Needed: the upper half of a universal joint that takes the twist of a jack's handle, 4,000 a year. Distances are upwards from the joint's centre.

- The joint's cross is a 12 mm steel cube. A 3 mm pin, 20 mm long, is fixed across it, and this part must swing on that pin.
- The joint bends from 45 degrees one way to 15 degrees the other as the handle is pumped.
- The joint's lower half is a screw. One turn of the handle moves the joint's centre 1 mm out along that half's axis, towards the handle. Distances here are with the screw home.
- A yoke guides the part in a round bore of 20.6 mm, from 24 to 29 mm.
- The handle's end sits at 29 mm. It has a square hole of 12.5 mm, flared over its first 4.5 mm, and is pushed on from above without looking.
- Twist by hand: up to 10 N·m.
- Damp, dusty surroundings.

The guide bore suggests 20 mm bar, which turns and slides in it with 0.6 mm of play. I use C45, zinc plated.

The lower end is a fork with a 12.3 mm gap for the cube and ears 10 mm wide, rounded so that they clear the other half as the joint bends. The ear holes are 3.2 mm, loose on the 3 mm pin. A twist of 10 N·m loads each ear with about 0.6 kN, some 8 mm from the axis, which the holes carry easily.

Above 28 mm the bar is milled to a 12 mm square. Its diagonal is 17 mm, so the corners come out whole from 20 mm bar. The square ends at 47 mm and engages 13.5 mm beyond the handle's flare. The flare guides the handle on to it.

The part in FreeCAD (millimetres):

```python
"""Square driver."""

import FreeCAD as App
import Part
from FreeCAD import Vector

PLAY = 0.1  # of a pin in a reamed hole
FORK_D = 20
FORK_EAR = 10
FORK_GAP = 12.3
FORK_SLOT = 13
FORK_R = 4
DOWEL_D = 3
SOCKET_FLOOR = 29
SQUARE = 12


def fork(eye, length):
    """One fork of the universal joint: its pin lies along Y, its shank goes along +Z."""
    ear = FORK_EAR / 2
    width = 2 * FORK_D
    profile = Part.makeBox(
        FORK_EAR, width, FORK_SLOT + ear, Vector(-ear, -FORK_D, -ear)
    ).fuse(
        Part.makeBox(width, width, length - FORK_SLOT, Vector(-FORK_D, -FORK_D, FORK_SLOT))
    ).removeSplitter()

    # the edges along Y on both sides of the ear
    edges = [
        e
        for e in profile.Edges
        if all(abs(abs(v.X) - ear) < 1e-6 for v in e.Vertexes)
        and abs(e.Vertexes[0].Y - e.Vertexes[-1].Y) > FORK_D
    ]
    profile = profile.makeFillet(FORK_R, edges)

    body = Part.makeCylinder(FORK_D / 2, length + ear, Vector(0, 0, -ear))
    gap = Part.makeBox(
        FORK_D, FORK_GAP, 2 * FORK_SLOT, Vector(-FORK_D / 2, -FORK_GAP / 2, -FORK_SLOT)
    )
    pin = Part.makeCylinder(eye / 2, width, Vector(0, -FORK_D, 0), Vector(0, 1, 0))
    return body.common(profile).cut(gap).cut(pin)


DRIVER_L = SOCKET_FLOOR + 18
SHOULDER = SOCKET_FLOOR - 1

# four flats for the handle's socket
square = Part.makeBox(
    SQUARE, SQUARE, DRIVER_L - SHOULDER, Vector(-SQUARE / 2, -SQUARE / 2, SHOULDER)
)

result = fork(DOWEL_D + 2 * PLAY, SHOULDER).fuse(square).removeSplitter()
Part.show(result)
```
